A small arm with a toothed wheel follows each stem in a harvester head and measures its length. We need the pin that the arm swings on.

The arm's sleeve has a bronze bush at each end, 20 mm in bore and centred 73.5 mm from the middle. It hangs between two fixed cheeks, each 10 mm thick, with reamed 20 mm holes. The cheeks' outer faces are 192 mm apart. Spring and wheel load the pin with up to 1.6 kN at one bush and much less at the other, and there are knocks when the arm meets its stops. The arm swings 25°.

The pin is pushed in from one side and must stay put in wet bark and vibration. A workshop should be able to take it out with simple hand tools and no thread to seize. Yearly need: 200.

With 1.6 kN at one bush, 17.5 mm from the middle of a cheek, the pin bends with at most 28 Nm. On 20 mm that is only 36 MPa, so strength leaves plenty for knocks. C45, turned and zinc plated, is enough.

The shank is 19.94 mm, which slides through the 20 mm holes and bushes. A head 26 mm across and 4 mm thick stops it on one side. On the other a snap-on retaining clip does the job, since it comes off with a screwdriver and can't seize as a thread would. The shank is 192.3 mm long, so 0.3 mm of play remains over the cheeks.

The clip's groove is 12 mm in diameter and 1.35 mm wide. A clip of that size is made for shafts of 13 to 18 mm, so the end beyond the groove is turned down to 15 mm. A 1 mm chamfer there helps the end find the holes, but at 15 mm it can't centre the shank in them. The shank's own edge at the groove, with only 0.06 mm of play, would catch on the cheeks and bushes if it were sharp, so it has a 0.5 mm chamfer.

The part in build123d (millimetres):

```python
"""Wheel pin."""

from build123d import *

LEAD_IN = 1
PIN_PLAY = 0.06
THIN_PLATE = 10
WHEEL_PIN = 20
WHEEL_CHEEK_X = 86
STRUT_PIN = 12
STRUT_EYE = 26


def rounded(corners):
    """A polygon; a corner given as (x, y, radius) is rounded."""
    points = [corner[:2] for corner in corners]
    if sum(a[0] * b[1] - a[1] * b[0] for a, b in zip(points, points[1:] + points[:1])) < 0:
        points.reverse()
    with BuildSketch() as sketch:
        Polygon(*points, align=None)
        for x, y, radius in (corner for corner in corners if len(corner) == 3):
            fillet(sketch.vertices().sort_by_distance((x, y, 0))[0], radius)
    return sketch.sketch


def turned(*profile):
    """The half section of a round piece from its corners (radius, height), to revolve about z."""
    return Plane.XZ * rounded(list(profile))


STRUT_FORK = STRUT_EYE + 2 + 2 * 6
CLIP_PINS = {"Strut pin": (STRUT_PIN, STRUT_FORK + 0.3, (9, 1.15)), "Wheel pin": (WHEEL_PIN, 2 * (WHEEL_CHEEK_X + THIN_PLATE) + 0.3, (12, 1.35))}


def clip_pin_profile(name):
    """Half section of a headed pin; the head stands on z = 0. A chamfer at the groove leads the shank in."""
    diameter, grip, (groove, width) = CLIP_PINS[name]
    r, tail = (diameter - PIN_PLAY) / 2, groove / 2 + 1.5
    return [(0, 4), (r + 3, 4), (r + 3, 0), (r, 0), (r, LEAD_IN / 2 - grip), (r - LEAD_IN / 2, -grip), (groove / 2, -grip), (groove / 2, -grip - width), (min(tail, r), -grip - width),
            (min(tail, r), -grip - width - 2.5), (min(tail, r) - LEAD_IN, -grip - width - 3.5), (0, -grip - width - 3.5)]


with BuildPart() as pin:
    revolve(turned(*clip_pin_profile("Wheel pin")))

result = pin.part
```
